Design a bumper for the tip of a quadcopter's arm. It takes landings, and knocks of up to 50 N from below, on grit and wet grass.

Datum: motor axis and the arm's underside, +x outward along the arm, mm. The arm is 4 thick. Its tip has these corners, rounded by 1.5 to 4: (-11.3, 4.5), (-6, 7.7), (7, 7.7), (9.6, 4.3), (10.6, -2.3), (15.5, -6.8), (15.3, -8.8), (11, -10.7), (-5.5, -8.2), (-11.3, -4.5). Inward of that the arm is 9 wide.

Four motor screws come from below on a 12 circle, at 45 degrees to the arm. Each has a 3.8 head, 1.3 high, over a step 2.8 across and 1 long, which must seat on the arm. On the motor's axis the arm has a 4.6 through hole for the end of the motor's shaft. The motor stands on the arm's top face, so stay below it. Two per aircraft, 2,000 a year.

The guard must give under a knock and stay on when the ground drags at it. I mould it in TPU as a shoe with 1.2 mm walls. Its pocket is 0.1 mm smaller than the arm all round, so it is stretched on. The walls end flush with the arm's top and ramp off toward the shank, which leaves the shoe open there.

The floor is 1.2 mm thick. The screws' 1 mm step passes through it and seats on the arm, so the head squeezes the floor by only 0.2 mm and no plastic lies in the motor's clamp. The floor's holes are 2.7 mm and grip the step.

Below the floor a tapering keel goes down to 4.6 mm, with a ridge toward the horn. The screw heads lie in 4.6 mm recesses and end 2.3 mm above the keel's foot, so flat ground doesn't reach them. A hidden core, 6 x 3.2 mm and 2.6 deep, softens the keel under the motor's axis. The outer wall has 1 degree of draft.

CAD program (FreeCAD, mm):

```python
"""Guard B."""

import math
import FreeCAD as App
import Part
from FreeCAD import Vector

DRAFT = 1
ARM_T = 4
SOFT_GRIP = 0.1
MOTOR_CIRCLE = 12
SHANK_W = 9
GUARD_WALL, GUARD_FLOOR, GUARD_KEEL, GUARD_RECESS = 1.2, 1.2, 4.6, 4.6
GUARD_BACK, GUARD_WALL_END, GUARD_WALL_RAMP, GUARD_KEEL_END = -12, -5, 3, -5.5
KEEL_ROOT, KEEL_TIP = ((-3, 0.4), 13, 8), ((-1.8, 0.4), 5.5, 1.6)  # ellipses: centre and half axes
RIDGE_ROOT, RIDGE_TIP, RIDGE_H = [(1, 8), (15.2, 8.2), (8.5, 0)], [(1, 1.6), (3.6, 1.6), (2.6, 0.2)], 4  # from the keel to the horn
KEEL_CORE, KEEL_CORE_DEPTH = ((0, 0), 6, 3.2), 2.6  # centre, length, width: it lies between the screws' recesses, cushions, and clears the motor's shaft
STEP_D = 2.8
STEP_HOLE = STEP_D - SOFT_GRIP


def polar(centre, radius, angle):
    return centre[0] + radius * math.cos(math.radians(angle)), centre[1] + radius * math.sin(math.radians(angle))


MOTOR_PAD = [(-11.3, -SHANK_W / 2, 4), (-6, -7.7, 2), (7, -7.7, 2), (9.6, -4.3, 2), (10.6, 2.3, 2.5), (15.5, 6.8, 1.5),
             (15.3, 8.8, 1.5), (11, 10.7, 3), (-5.5, 8.2, 2), (-11.3, SHANK_W / 2, 4)]  # the crash horn lies at +y here, and at -y once the part is mirrored at the end
MOTOR_HOLES = [polar((0, 0), MOTOR_CIRCLE / 2, 45 + 90 * k) for k in range(4)]


def profile(corners, z=0, grow=0):
    """A wire of counterclockwise corners with their radii, offset outward by grow."""
    points = [Vector(x, y, z) for x, y, _ in corners]
    bends = []
    for i, point in enumerate(points):
        before = (point - points[i - 1]).normalize()
        after = (points[(i + 1) % len(points)] - point).normalize()
        turn = math.atan2(before.x * after.y - before.y * after.x, before.dot(after))
        tip = point + (before - after) * (grow / math.sin(turn))
        radius = corners[i][2]
        if radius:
            radius += math.copysign(1, turn) * grow  # hollow corners tighten as the outline grows
            reach = radius * math.tan(abs(turn) / 2)
            middle = tip + (after - before).normalize() * (radius / math.cos(turn / 2) - radius)
            bends.append((tip - before * reach, middle, tip + after * reach))
        else:
            bends.append((tip, None, tip))
    edges = []
    for i, (start, middle, end) in enumerate(bends):
        edges.append(Part.LineSegment(bends[i - 1][2], start).toShape())
        if middle is not None:
            edges.append(Part.Arc(start, middle, end).toShape())
    return Part.Wire(edges)


def polygon(corners, z):
    points = [Vector(x, y, z) for x, y in corners]
    return Part.makePolygon(points + points[:1])


def ellipse(centre, long, wide, z):
    return Part.Wire([Part.Ellipse(Vector(*centre, z), long, wide).toShape()])


def drafted(plan, height, z=0, grow=0, angle=DRAFT):
    """Extrudes a plan upward from z, narrowing by the angle."""
    inset = height * math.tan(math.radians(angle))
    return Part.makeLoft([profile(plan, z, grow), profile(plan, z + height, grow - inset)], True, True)


def side_cutter(corners):
    """A prism across the part, from corners in x and z."""
    wire = Part.makePolygon([Vector(x, -15, z) for x, z in corners + corners[:1]])
    return Part.Face(wire).extrude(Vector(0, 30, 0))


hand = -1

pad = [(-20, -SHANK_W / 2, 0), *MOTOR_PAD, (-20, SHANK_W / 2, 0)]
outside = GUARD_WALL - SOFT_GRIP
pocket = Part.Face(profile(pad, 0, -SOFT_GRIP))

keel = Part.makeLoft([ellipse(*KEEL_ROOT, -GUARD_FLOOR), ellipse(*KEEL_TIP, -GUARD_KEEL)], True)
ridge = Part.makeLoft([polygon(RIDGE_ROOT, -GUARD_FLOOR), polygon(RIDGE_TIP, -RIDGE_H)], True)
guard = keel.fuse(ridge).removeSplitter()
guard = guard.common(Part.Face(profile(pad, 0, outside)).extrude(Vector(0, 0, -GUARD_KEEL)))
guard = guard.fuse(drafted(pad, GUARD_FLOOR + ARM_T, -GUARD_FLOOR, outside)).removeSplitter()
guard = guard.cut(pocket.extrude(Vector(0, 0, ARM_T)))

(core_x, core_y), core_length, core_width = KEEL_CORE
core_r = core_width / 2
core_half = core_length / 2 - core_r
core = Part.makeBox(2 * core_half, core_width, KEEL_CORE_DEPTH,
                    Vector(core_x - core_half, core_y - core_r, -KEEL_CORE_DEPTH))
core = core.multiFuse([Part.makeCylinder(core_r, KEEL_CORE_DEPTH, Vector(core_x + side * core_half, core_y, -KEEL_CORE_DEPTH))
                       for side in (-1, 1)]).removeSplitter()
guard = guard.cut(core)

# Wall and keel ramp off toward the shank
wall_ramp = [(2 * GUARD_BACK, ARM_T), (GUARD_WALL_END, ARM_T), (GUARD_WALL_END - GUARD_WALL_RAMP, 0), (2 * GUARD_BACK, 0)]
keel_ramp = [(2 * GUARD_BACK, ARM_T), (GUARD_BACK, ARM_T), (GUARD_BACK, -GUARD_FLOOR),
             (GUARD_KEEL_END, -GUARD_KEEL), (2 * GUARD_BACK, -GUARD_KEEL)]
guard = guard.cut(side_cutter(wall_ramp))

for x, y in MOTOR_HOLES:
    base = Vector(x, y, -GUARD_KEEL)
    guard = guard.cut(Part.makeCylinder(GUARD_RECESS / 2, GUARD_KEEL - GUARD_FLOOR, base))
    guard = guard.cut(Part.makeCylinder(STEP_HOLE / 2, GUARD_KEEL + ARM_T, base))

# The keel ramp comes after removeSplitter, which would join the keel's flanks across their seam into a broken face
guard = guard.removeSplitter()
guard = guard.cut(side_cutter(keel_ramp))

if hand < 0:
    guard = guard.mirror(Vector(0, 0, 0), Vector(0, 1, 0))

result = guard
Part.show(result)
```
